Fingers must be kept out of the springs and the pinch between two swinging jaw tails on a robot's parking fork, and this guard closes them off from above. It sits on two posts 8 mm across, 12 mm above the base plate and 0.4 mm above the jaws, held by M4 screws at x = 45.5, y = ±65.5 (mm from the plate's rear edge and centre line); the tails and springs lie between x = 12 and 80, and the nearest joint of a linkage reaches to x = 88. The plate's sides run at y = ±70 to x = 46, then close in to ±47.5 at x = 102, a parked tool's lock wheel comes back to x = 100, the robot passes just above, fitters remove the guard to reach the mounting screws, and 1,000 a year are needed.

A flat sheet is enough, since the guard carries no working load and the robot needs the space above it. It is laser-cut from 1.5 mm aluminium and left bare, with no bends and nothing but two clearance holes of 4.5 mm.

The outline follows the base plate's sides, so nothing sticks out past the frame. It runs from the rear edge to x = 96.5, which covers the tails, the springs and that joint and stops 3.5 mm behind the lock wheel of a parked tool.

Corners are rounded to 4 mm and the shoulders to 10 mm, because fitters handle it each time the fork is mounted. Two screws keep that job short. They sit near the sides, outside the swinging jaws, and leave about 2 mm of metal between hole and edge.

CAD program (FreeCAD, mm):

```python
"""Cover."""

import FreeCAD as App
import Part
from FreeCAD import Vector

HALF_WIDTH = 70
SHOULDER_X = 46
WAIST = (102, 47.5)
CORNER_R = 4
BLEND_R = 10
SPACER_AT = (45.5, 65.5)
M4_CLEAR = 4.5
COVER_T, COVER_X = 1.5, 96.5


def both_sides(*points):
    return [(x, side * y) for x, y in points for side in (-1, 1)]


def corners(plate, *points):
    """The upright edges of the plate at these points."""
    middles = [Vector(x, y, COVER_T / 2) for x, y in points]
    return [e for e in plate.Edges if any(e.CenterOfMass.distanceToPoint(m) < 0.01 for m in middles)]


slope = (HALF_WIDTH - WAIST[1]) / (WAIST[0] - SHOULDER_X)
front = (COVER_X, HALF_WIDTH - slope * (COVER_X - SHOULDER_X))
half = [(0, HALF_WIDTH), (SHOULDER_X, HALF_WIDTH), front]

outline = [Vector(x, -y, 0) for x, y in half] + [Vector(x, y, 0) for x, y in half[::-1]]
plan = Part.Face(Part.makePolygon(outline + outline[:1]))
cover = plan.extrude(Vector(0, 0, COVER_T))
cover = cover.makeFillet(CORNER_R, corners(cover, *both_sides(half[0], front)))
cover = cover.makeFillet(BLEND_R, corners(cover, *both_sides(half[1])))
for x, y in both_sides(SPACER_AT):
    cover = cover.cut(Part.makeCylinder(M4_CLEAR / 2, COVER_T + 2, Vector(x, y, -1)))

result = cover
Part.show(result)
```
